A thermal flow sensor stands on a gas block, and one base plate holds it, its shield, a bracket and the cover. The datum is the block's top, midway between two gas ports.

- Ports: 18 mm apart. In each sits a sensor end with a 4.9 mm collar, level with the block's top, and a 1.97 mm shank rising 7 mm. The plate holds the collars down; 1 MPa lifts each with 20 N.
- Block threads: four M3, 20 mm along by 29 mm across.
- Shield can: 24 x 12 mm, corners R3, open rim at 7.1 mm.
- Board bracket: rests at 8 mm, under the two front screws.
- Cover: inside 45.4 x 37.5 mm, wall 1 mm. One M3 countersunk screw, head 5.5 mm, enters the middle of each long side at 4 mm height.
- Both sensor ends must stay at equal temperature.
- No gas contact; 5 to 50 °C.
- 2,000 a year.

Any temperature difference between the two sensor ends would look like flow. The plate is therefore aluminium 6061-T6, which conducts heat about ten times better than stainless steel. It touches no gas, so nothing calls for stainless.

It is milled, 30 x 37.2 x 8 mm. The width leaves 0.15 mm to the cover on each side, so the side screws barely bend the cover's 1 mm wall. Their heads are 1.3 mm deep and reach through that wall, so each M3 hole has a 4.4 mm countersink. The 8 mm thickness leaves 1.8 mm of metal above and below it.

Two 2 mm holes, 18 mm apart, take the shanks. The flat underside bears on the collars. The gas lifts with 40 N in all, or 10 N for each of the four screws, besides the squeeze of the seals.

A recess 1 mm deep locates the shield can. It is 0.1 mm larger all round, which leaves room for adhesive.

CAD program (OpenSCAD, mm):

```openscad
// Sensor base.

$fn = 96;

M3 = [3, 0.5, 2.5];
M3_CLEAR = 3.4;
BLOCK_W = 39.5;  // also the cover's outside width
SAMPLE_PITCH = 18;
COVER_T = 1;
COVER_SCREW_Z = 4;
BASE_L = 30;
BASE_H = 8;
BASE_R = 2;
BASE_PLAY = 0.15;
BASE_W = BLOCK_W - 2 * (COVER_T + BASE_PLAY);
BASE_SCREWS = [20, 29];
BASE_TAP = 8.2;
BASE_DRILL = 9.7;
BASE_SINK = 4.4;
SHANK_D = 2;
CAN_L = 24;
CAN_W = 12;
CAN_R = 3;
CAN_Z = 7;
CAN_GLUE = 0.1;

eps = 0.01;

module rounded_rectangle(l, w, r) {
    offset(r = r)
        square([l - 2 * r, w - 2 * r], center = true);
}

module through_hole(d) {
    translate([0, 0, -eps])
        cylinder(d = d, h = BASE_H + 2 * eps);
}

// Runs along +z from the face at z = 0
module tapped_hole() {
    translate([0, 0, -eps]) {
        cylinder(d = M3[0], h = BASE_TAP + eps);
        cylinder(d = M3[2], h = BASE_DRILL + eps);
        cylinder(r1 = BASE_SINK / 2 + eps, r2 = 0, h = BASE_SINK / 2 + eps);
    }
}

module base() {
    difference() {
        linear_extrude(BASE_H)
            rounded_rectangle(BASE_L, BASE_W, BASE_R);

        translate([0, 0, CAN_Z])
            linear_extrude(BASE_H)
                rounded_rectangle(CAN_L + 2 * CAN_GLUE, CAN_W + 2 * CAN_GLUE, CAN_R + CAN_GLUE);

        for (x = [-1, 1])
            translate([x * SAMPLE_PITCH / 2, 0, 0])
                through_hole(SHANK_D);

        for (x = [-1, 1], y = [-1, 1])
            translate([x * BASE_SCREWS[0] / 2, y * BASE_SCREWS[1] / 2, 0])
                through_hole(M3_CLEAR);

        for (side = [-1, 1])
            translate([0, side * BASE_W / 2, COVER_SCREW_Z])
                rotate([side * 90, 0, 0])
                    tapped_hole();
    }
}

base();
```
